A motor-driven crank raises the upper body of a toy robot, and this piece joins the crank to the lifting link.

Take the crank's pin as datum. The link's pin is parallel to it, 47.35 mm away. Both are steel, 3 mm across and pressed into their own parts. Crank and link present flat faces in one plane, and the pins' 5 mm heads sit 4.5 mm out from it. Each pin turns through 75° in the piece, back and forth at every change of form.

The slip clutch lets go at 1.3 N m at the latest. The crank's lever is then as short as 13.5 mm, so reckon with 96 N, push or pull. Dry indoor use; 100,000 a year.

Steel pins turning in plastic eyes at low speed suit acetal, which needs no bushes. The rod is a flat injection-moulded bar with round ends, 7.6 mm wide and 4 mm thick, which leaves 0.5 mm of side play under the pin heads.

The eyes are 3.2 mm, for an easy running fit, with a lead-in on the side where the pins enter. Beside an eye about 17 mm² is left, so 96 N gives under 6 MPa. Strength does not set the section.

Between the eyes a recess 3.8 mm wide and 2.1 mm deep turns the bar into a channel. That evens out the walls and keeps the sides upright against buckling. The mould parts at the flat side.

The model, in CadQuery:

```python
"""Lift rod."""

import math
import cadquery as cq

DRAFT = 1.0
PLAY = 0.2  # running fits, on the diameter
PIN_D = 3.0
DECK_PIVOT = (-26.0, 64.0)
CRANK_AXIS = (18.0, 46.5)
ROD_T = 4.0
EYE_R = 3.8

ends = (0, 0), (math.dist(CRANK_AXIS, DECK_PIVOT), 0)
reach = ends[1][0]

rod = (
    cq.Workplane("XY", origin=(reach / 2, 0, 0))
    .slot2D(reach + 2 * EYE_R, 2 * EYE_R)
    .extrude(ROD_T, taper=DRAFT)
)

# drafted recess between the eyes
rod = (
    rod.faces(">Z")
    .workplane(origin=(reach / 2, 0, 0))
    .slot2D(reach - 2 * 7 + 2 * 1.9, 2 * 1.9)
    .cutBlind(1.9 - ROD_T, taper=5)
)

# pin holes with a lead-in
rod = (
    rod.faces(">Z")
    .workplane(origin=(0, 0, 0))
    .pushPoints(ends)
    .cskHole(PIN_D + PLAY, PIN_D + PLAY + 2 * 0.3, 90)
)

result = rod
```
